Two circuit boards sit on the back plate of a wearable robot, behind the waist, and need a housing that keeps light rain off. Positions are from the boards' middle on the plate's rear face: x across, y up, z to the rear.

- The plate is flat to x = ±42, then curves forward with a 30 mm radius. Its curved sides reach from y = −57 to 41.
- The waist tube crosses below the boards, on the plate's rear face: its top is at y = −59, from z = 0 to 20. The lower leads, the trunks to the legs, go down into it.
- Boards: 84 × 68 mm, the outer one's rear face at z = 32.2. M3 threaded spacers end at z = 54.2, at x = ±37, y = ±29.
- Plugs stand 8 mm out of the inner board at z = 11: one on each side at y = −10, 10.2 mm high, and two below at x = ±24. Their leads bend beyond them. The housing must come off with the leads plugged in.
- A rocker switch for a 19 × 12.7 mm opening, 17 mm deep with its terminals, is worked from below. A thin lead from each battery comes in beside that side's plug and runs to it.
- A buzzer at x = −20, y = −18 must be heard.
- The boards need air.
- 100 a year.

Rain comes from above, so every large opening goes underneath or to the side. At 100 a year, with slots in three walls and a curved rim, printing in PA12 costs less than a mould with slides. The case is then filled and painted.

It is 112 mm wide with 2.5 mm walls, which leaves 3.5 mm beyond each side plug. A battery lead, 2.4 mm thick, can't bend in that, so it runs straight out through a slot and bends outside. Its floor lies 22 mm below the boards' edge, so the 17 mm switch clears them, and 3 mm above the waist tube. Switch and vents lie behind the tube. The rim reaches up to 3 mm past the plate's flat face and follows its curve, which closes the gap at the sides to 0.5 mm.

The slots for the side leads run out to the rim, so the case lifts straight off over them. The switch comes away with it, and the rim is past the spacers only after 57 mm, so each of the switch's leads needs 60 mm of slack inside the case. The trunks leave through a 64 mm wide opening in the floor, beside seven vents of 2 × 20 mm. Four M3 screws go through the rear wall into the spacers. Seven 3 mm holes let the buzzer out.

The model, in CadQuery:

```python
"""Controller case."""

import cadquery as cq

BOARD_T = 1.6
WALL = 2.5
BACK_T = 5
BACK_FLAT = 42
BACK_BEND_R = 25
STACK_W = 84
STACK_HALF = 34
STACK_IN = 5
PLUG_W, PLUG_L = 10.2, 8  # an XT30 plug, as far as it stands out of its socket
CASE_W, CASE_H, CASE_DROP = STACK_W + 2 * (PLUG_L + 3.5 + WALL), 96, 8  # the case leaves the plugs their room, at the sides and below
CASE_Y0 = -CASE_DROP - CASE_H / 2
STACK_FOOT, STACK_GAP = 7, 22
CASE_DEPTH = STACK_FOOT + 2 * (STACK_GAP + BOARD_T) + WALL
SWITCH_X, SWITCH_Z, SWITCH_W, SWITCH_H = -20, 43, 19, 12.7  # the power switch, under the case
SOCKET_Z = 2.6
TRUNK_PORT = 24
PACK_PORT = -10
CLEAR = {3: 3.4, 4: 4.5, 5: 5.5, 6: 6.6}

PACK_Z, BUZZER_AT = STACK_FOOT + BOARD_T + SOCKET_Z, (-20, -18)


def make_controller_case():
    """Its open side follows the back plate; z runs to the rear. The top is closed against rain: vents, switch and trunks are underneath"""
    bend, lap = BACK_BEND_R + BACK_T, 4
    room = (
        cq.Workplane("XY", origin=(0, -CASE_DROP, -lap))
        .rect(CASE_W - 2 * WALL, CASE_H - 2 * WALL)
        .extrude(lap + CASE_DEPTH - WALL)
        .edges("|Z")
        .fillet(9 - WALL)
        .faces(">Z")
        .edges()
        .fillet(6 - WALL)
    )
    reach = BACK_FLAT + bend + 1
    back = (
        cq.Workplane("XY", origin=(0, 0, -bend))
        .box(2 * reach, 2 * CASE_H, 2 * bend)
        .edges("|Y and >Z")
        .fillet(bend)
    )
    leads_top = PACK_Z + 4
    leads = cq.Workplane("XY", origin=(0, PACK_PORT, (leads_top - lap) / 2)).box(2 * CASE_W, PLUG_W, leads_top + lap)

    part = (
        cq.Workplane("XY", origin=(0, -CASE_DROP, -lap))
        .rect(CASE_W, CASE_H)
        .extrude(lap + CASE_DEPTH)
        .edges("|Z")
        .fillet(9)
        .faces(">Z")
        .edges()
        .fillet(6)
        .cut(room)
        .cut(back)
    )
    part = (
        part.faces(">Z")
        .workplane(origin=(0, 0, CASE_DEPTH))
        .rarray(STACK_W - 2 * STACK_IN, 2 * (STACK_HALF - STACK_IN), 2, 2)
        .hole(CLEAR[3], 5)
    )
    # the buzzer's sound
    part = part.faces(">Z").workplane(origin=(*BUZZER_AT, CASE_DEPTH)).hole(3, 5)
    part = part.faces(">Z").workplane(origin=(*BUZZER_AT, CASE_DEPTH)).polarArray(5, 0, 360, 6).hole(3, 5)

    floor = cq.Workplane("XZ", origin=(0, CASE_Y0, 0))
    part = (
        part.copyWorkplane(floor)
        .pushPoints([(0, 9)])
        .rect(2 * (TRUNK_PORT + 8), 18)  # the trunks
        .cutBlind(-WALL)
        .cut(leads)  # the batteries' leads
    )
    part = (
        part.copyWorkplane(floor)
        .pushPoints([(SWITCH_X, SWITCH_Z)])
        .rect(SWITCH_W + 0.2, SWITCH_H + 0.2)
        .cutBlind(-WALL)
    )
    part = (
        part.copyWorkplane(floor)
        .pushPoints([(x, 38) for x in range(0, 43, 7)])
        .rect(2, 20)  # vents
        .cutBlind(-WALL)
    )
    return part


result = make_controller_case()
```
